- Joins a 6 mm² stranded wire to the 6 mm pin of a car's charging plug: 230 V, 32 A continuous.
- Datum: the rigid stop behind the contact; z points toward the plug.
- Socket body: a bore 10 mm across up to z 2.2, then at least 8.6 mm up to z 31. The contact is loaded from behind, already crimped.
- Stop: a sleeve's end, 8.4 mm inside and 9.8 mm outside.
- Behind the stop: a 6×1 mm O-ring in a 7.5 mm bore, z -0.8 to -2.3, then a 6.4 mm hole to z -14.
- The earth contact's mouth is at z 32.5 and must mate earlier; the signal contacts' mouths, at z 28.5, later.
- The plug may push or pull with 100 N, at worst all on one contact.
- Rain reaches the front, but mustn't pass to the wire. Air behind reaches 65 °C.
- 40,000 a year.

One piece has to be spring, conductor and water stop. Phosphor bronze springs and conducts; silver keeps the joint's resistance low. It is turned from bar, then slit.

- **Grip:** two crossed 0.6 mm cuts, 20 mm long, make four fingers. Their 5.8 mm mouth opens by 0.1 mm a side on the pin. Behind the first 5 mm the bore widens to 6.2 mm, so the fingers grip near their free ends.
- **Current:** the slit section is π/4 x (8² - 6.2²) - 4 x 0.6 x 0.9 = 18 mm², or 1.8 A/mm².
- **Order:** the mouth stands at z 30.5, 2 mm behind earth and 2 mm ahead of the signals.
- **Push:** a 9.8 mm collar bears on about 20 mm² of the stop: 100 / 20 = 5 MPa.
- **Water:** the 6 mm barrel carries the O-ring. The full width of its 3.6 mm wire bore ends 3 mm behind the collar, so crimping leaves the ring's seat round, and solid metal separates the wire from the wet front.

CAD program (CadQuery, mm):

```python
"""Power contact. z points toward the plug, but the brief's datum, the stop, lies at z -11 here."""

from math import radians, tan
import cadquery as cq

POWER = dict(pin=6, mouth=5.8, slit=20, tube=13.8, sleeve=8, room=8.6, collar=9.8, barrel=6, wire=3.6, front=19.5, tail=-25)
SIGNAL = dict(pin=3, mouth=2.8, slit=23, tube=9.3, sleeve=4.5, room=5.3, collar=6.6, barrel=3.2, wire=1.2, front=17.5, tail=-20)
SLIT_W, LAND, RELIEF, RELIEF_L, COLLAR_H, BREAK = 0.6, 5, 0.2, 17.5, 2, 0.3
COLLAR_BACK = -11


def turned(*points):
    """A profile of (radius, z) revolved about z."""
    return cq.Workplane("XZ").polyline(points).close().revolve(360, (0, 0), (0, 1))


def drill_point(d):
    return d / 2 / tan(radians(59))


def crimp_depth(size):
    return COLLAR_BACK - size["tail"] - 3


size = POWER

front, tail, mouth = size["front"], size["tail"], size["mouth"] / 2
sleeve, collar, barrel, wire = (size[k] / 2 for k in ("sleeve", "collar", "barrel", "wire"))
floor, crimp = front - size["slit"] - 1, tail + crimp_depth(size)
contact = turned((0, floor - drill_point(2 * mouth)), (mouth, floor), (mouth, front - BREAK), (mouth + BREAK, front),
                 (sleeve - BREAK, front), (sleeve, front - BREAK), (sleeve, COLLAR_BACK + COLLAR_H), (collar, COLLAR_BACK + COLLAR_H),
                 (collar, COLLAR_BACK), (barrel, COLLAR_BACK), (barrel, tail + BREAK), (barrel - BREAK, tail),
                 (wire, tail), (wire, crimp), (0, crimp + drill_point(2 * wire)))
if size is not SIGNAL:
    wide = mouth + RELIEF
    contact = contact.cut(
        turned((0, front - LAND), (mouth, front - LAND), (wide, front - LAND - 1), (wide, front - RELIEF_L + 1),
               (mouth, front - RELIEF_L), (0, front - RELIEF_L)))

slit = (
    cq.Workplane("XY", origin=(0, 0, front - size["slit"]))
    .box(SLIT_W, 2 * collar, size["slit"], centered=(True, True, False))
)

result = contact.cut(slit).cut(slit.rotate((0, 0, 0), (0, 0, 1), 90))
```
